- Floor, front and back of a mower's petrol tank, for 5.5 litres or more.
- Datum: the bulkhead it hangs on, at the lower of two bolt rows; (forward, up) in mm.
- Bulkhead: M6 bolts 215 to each side of the middle, at 0 and 68 up.
- The tank's top and two ends are one folded steel piece, 400 long over the ends and 134 deep, upper face 76 up. Its ends come down to the tank's floor.
- The fuel outlet has an 18 mm spigot and enters the floor in the middle, 119 forward.
- Room: 155 forward, but only 143 from 195 left of the middle outward, where the deck lift's motor ends. A moving tube below rises to -45.
- Full tank about 8 kg, shaken at up to 5 g. Petrol inside, rain outside. No leaks at any tilt.
- 500 a year.

Every joint in a petrol tank is a possible leak, so I want few of them. One sheet folded to a U gives floor, front and back with no seam along the bottom corners. The folded top piece drops in and closes the rest.

The sheet is 1.5 mm DC01, which folds and welds well. The inside is 134 mm deep, and the floor's outer face lies 36 mm below the datum, 9 mm above the moving tube's highest point. With the top on, 397 × 134 × 109 mm holds 5.8 litres.

The walls stand 2 mm past the top piece on all sides, a ledge for the weld. The back wall grows ears to 228 mm from the middle, with 6.6 mm holes, so the mounting bolts stay outside the fuel. Shaking puts about 100 N of shear on each bolt and, as the tank's centre lies 68 mm forward, up to 200 N of pull on each upper one. The floor has an 18.2 mm hole for the outlet's spigot. The welded tank is tested with air under water, then coated.

CAD program (CadQuery, mm):

```python
"""Tank trough, in the mower's coordinates: x right, y forward, z up. The brief's datum lies at y = -285, z = 364."""

import cadquery as cq

SIDES = (-1, 1)  # left, right
CLEAR = {3: 3.4, 4: 4.5, 5: 5.5, 6: 6.6, 8: 9, 10: 11, 12: 13}  # clearance holes, ISO 273
SHEET = 1.5
BEND_R = 1.5
BULKHEAD_Y = -285
TANK_HALF, TANK_FRONT, TANK_BOTTOM, TANK_TOP, TANK_EAR = 200, -148, 328, 440, 28
TANK_BOLTS = [(s * 215, z) for s in SIDES for z in (364, 432)]
OUTLET = (0, -166)
OUTLET_SPIGOT = 18


def block(y0, y1, z0, z1, r):
    """A block as long as the trough, with its two lower long edges rounded."""
    return (
        cq.Workplane("XY")
        .box(2 * (TANK_HALF + 2), y1 - y0, z1 - z0, centered=(True, False, False))
        .translate((0, y0, z0))
        .edges("|X and <Z")
        .fillet(r)
    )


def across(y):
    """The plane across the machine at y, with x and z as in the machine."""
    return cq.Workplane("XZ", origin=(0, y, 0))


trough = block(BULKHEAD_Y, TANK_FRONT, TANK_BOTTOM, TANK_TOP + 2, BEND_R + SHEET).cut(
    block(BULKHEAD_Y + SHEET, TANK_FRONT - SHEET, TANK_BOTTOM + SHEET, TANK_TOP + 2, BEND_R)
)

ear_bottom, ear_top = TANK_BOTTOM + 22, TANK_TOP + 2
back = (
    across(BULKHEAD_Y)
    .center(0, (ear_bottom + ear_top) / 2)
    .rect(2 * (TANK_HALF + TANK_EAR), ear_top - ear_bottom)
    .extrude(-SHEET)
    .edges("|Y")
    .fillet(6)
    .cut(across(BULKHEAD_Y).pushPoints(TANK_BOLTS).circle(CLEAR[6] / 2).extrude(-SHEET))
)
trough = trough.union(back)

outlet = cq.Workplane("XY").center(*OUTLET).circle((OUTLET_SPIGOT + 0.2) / 2).extrude(TANK_TOP)
result = trough.cut(outlet)
```
